Design the removable holder for 90 mm Petri dishes, base 85 to 90 mm across, on a turntable. Datum: the hub's flat seat, 86 mm across, and its axis.

- On the seat a cone rises 5 mm, from 31.5 to 27.9 mm across; the dish lies level with its top. Three 3 mm pins stand 2 mm proud at radius 30, 120 degrees apart.
- The deck is at -5. A splash lip, 92 mm across outside, rises from it to -1.5 and must be covered.
- Three 6 mm coil springs grip the dish. Each is stretched between 2 mm pins, 14 mm long and 52 mm apart, as a chord 45.3 mm from the axis, at +8.4.

The holder is set down by hand at any angle, without tools. Lifting out a tight dish drags upward with about 1.1 N, and the holder must stay put. Wiped with alcohol. 300 a year.

Nothing locks the holder down, so its weight must beat 1.1 N. In 6061, at 120 mm across and 16 high, it weighs about 0.2 kg, or 2 N.

It is turned from both sides. The bore copies the hub's cone, and the floor lies on the flat seat, so the cone centres without wedging. Twelve countersunk holes of 3.4 mm take the three pins; set down between holes, the ring lies level on the pins and drops in within 30 degrees. Its skirt hangs to -3, over the lip and 2 mm clear of the deck.

A T-slot cutter sinks three slots, 6.4 mm high, into the rim for the springs. Their pins are pressed in from below.

A wide base can push a coil down as well as out. Under each spring there is therefore a hollow, 1.4 mm deep, with a 30 degree ramp on which the coil slides outward instead of jamming.

The part in CadQuery (millimetres):

```python
"""Dish ring. For 90 mm Petri dishes; three springs cross slots in its rim, each over a hollow with a ramp. Set down anyhow, it lies level on the hub's three pins, and drops home within 30 deg. Here z = 0 is the skirt's lower edge, 3 mm below the hub's seat; DECK and HUB_SEAT are heights above the bench."""

from math import asin, cos, degrees, hypot, radians, sin, sqrt, tan
import cadquery as cq

UP = (0, 0, 1)
DOWN = (0, 0, -1)
SIDES = (-1, 1)
PRESS = 0.02  # reamed holes are this much under their dowels
DECK = 100


def polar(r, angle, centre=(0, 0)):
    return centre[0] + r * cos(radians(angle)), centre[1] + r * sin(radians(angle))


SKIRT_Z = DECK + 2
RING_D, RING_TOP_D, RING_H, RING_BORE, RING_FLOOR = 120, 113, 16, 102, 8
HUB_D, HUB_CONE = 28, 20
HUB_SEAT = 105
RING_RECESS = 96
HUB_ROOT = HUB_D + 2 * (SKIRT_Z + RING_FLOOR - HUB_SEAT) * tan(radians(HUB_CONE))
DRIVE_HOLES = [polar(30, a) for a in range(0, 360, 30)]
DRIVE_HOLE = 3.4
DRIVE_SINK = 4.4
DRIVE_DEPTH = 2.5
SPRING_ANGLES = (79, 199, 319)
SPRING_R = 45.3
SPRING_Z = 11.4
SPRING_SPAN = 52
RAMP_R, RAMP_ANGLE, RAMP_DEPTH, RAMP_L, HOLLOW_R = 43.4, 30, 1.4, 24, 50.8  # a coil that a wide base presses down slides outward on the ramp under it
RAMP_FOOT = RAMP_R + RAMP_DEPTH / tan(radians(RAMP_ANGLE))
SLOT_R, SLOT_W, SLOT_CUTTER, SLOT_HALF = 56, 6.4, 14, 30  # the slots end in the cutter's own round
SPRING_PINS = [polar(hypot(SPRING_R, SPRING_SPAN / 2), a + s * degrees(asin(SPRING_SPAN / 2 / hypot(SPRING_R, SPRING_SPAN / 2)))) for a in SPRING_ANGLES for s in SIDES]
SPRING_PIN_D = 2


def turned(*corners):
    """Round piece from its half section: (diameter, z), (diameter, z, radius) or (diameter, z, 0, chamfer) corners."""
    points = [(d / 2, z) for d, z, *_ in corners]
    sketch = cq.Sketch().polygon(points + points[:1])
    for d, z, *edge in corners:
        if edge:
            corner = sketch.reset().vertices(cq.selectors.NearestToPointSelector((d / 2, z, 0)))
            corner.fillet(edge[0]) if edge[0] else corner.chamfer(edge[1])
    return cq.Workplane("XZ").placeSketch(sketch.reset()).revolve(360, (0, 0, 0), (0, 1, 0))


def slot(angle):
    """Arc slot for one spring, centred on angle."""
    r = SLOT_R - SLOT_CUTTER / 2
    inner = SLOT_R - SLOT_CUTTER
    start, end = angle - SLOT_HALF, angle + SLOT_HALF
    return (
        cq.Workplane("XY", origin=(0, 0, SPRING_Z))
        .moveTo(*polar(SLOT_R, start))
        .threePointArc(polar(SLOT_R, angle), polar(SLOT_R, end))
        .threePointArc(polar(SLOT_CUTTER / 2, end + 90, polar(r, end)), polar(inner, end))
        .threePointArc(polar(inner, angle), polar(inner, start))
        .threePointArc(polar(SLOT_CUTTER / 2, start - 90, polar(r, start)), polar(SLOT_R, start))
        .close()
        .extrude(SLOT_W / 2, both=True)
    )


seat, low, run = HUB_SEAT - SKIRT_Z, RING_FLOOR - RAMP_DEPTH, RAMP_FOOT - RAMP_R
half_chord = sqrt(HOLLOW_R**2 - RAMP_FOOT**2)
hollow = (
    cq.Workplane("XY", origin=(0, 0, low))
    .moveTo(RAMP_FOOT, -half_chord)
    .threePointArc((HOLLOW_R, 0), (RAMP_FOOT, half_chord))
    .close()
    .extrude(2 * RAMP_DEPTH)
    .edges("|Z")
    .fillet(1.6)
)
ramp = (
    cq.Workplane("XZ")
    .polyline([(RAMP_R, RING_FLOOR), (RAMP_FOOT, low), (RAMP_FOOT + run, RING_FLOOR)])
    .close()
    .extrude(RAMP_L / 2, both=True)
)
hollow = hollow.union(ramp)
for s in SIDES:
    hollow = hollow.union(cq.Workplane(obj=cq.Solid.makeCone(0, run, RAMP_DEPTH, cq.Vector(RAMP_FOOT, s * RAMP_L / 2, low), cq.Vector(*UP))))

ring = turned((HUB_ROOT, seat, 0, 0.5), (RING_RECESS, seat, 0.5), (RING_RECESS, 0, 0, 0.5), (RING_D, 0, 0, 0.4), (RING_D, 5, 10), (RING_TOP_D, RING_H, 1), (RING_BORE, RING_H, 0, 0.4),
              (RING_BORE, RING_FLOOR, 0.5), (HUB_D, RING_FLOOR))
for a in SPRING_ANGLES:
    ring = ring.cut(slot(a))
for a in SPRING_ANGLES:
    ring = ring.cut(hollow.rotate((0, 0, 0), UP, a))
ring = ring.cut(cq.Workplane("XY").pushPoints(SPRING_PINS).circle((SPRING_PIN_D - PRESS) / 2).extrude(SPRING_Z))
ring = (
    ring.copyWorkplane(cq.Workplane(cq.Plane((0, 0, seat), (1, 0, 0), DOWN)))
    .pushPoints(DRIVE_HOLES)
    .cskHole(DRIVE_HOLE, DRIVE_SINK, 90, DRIVE_DEPTH)
)

result = ring
```
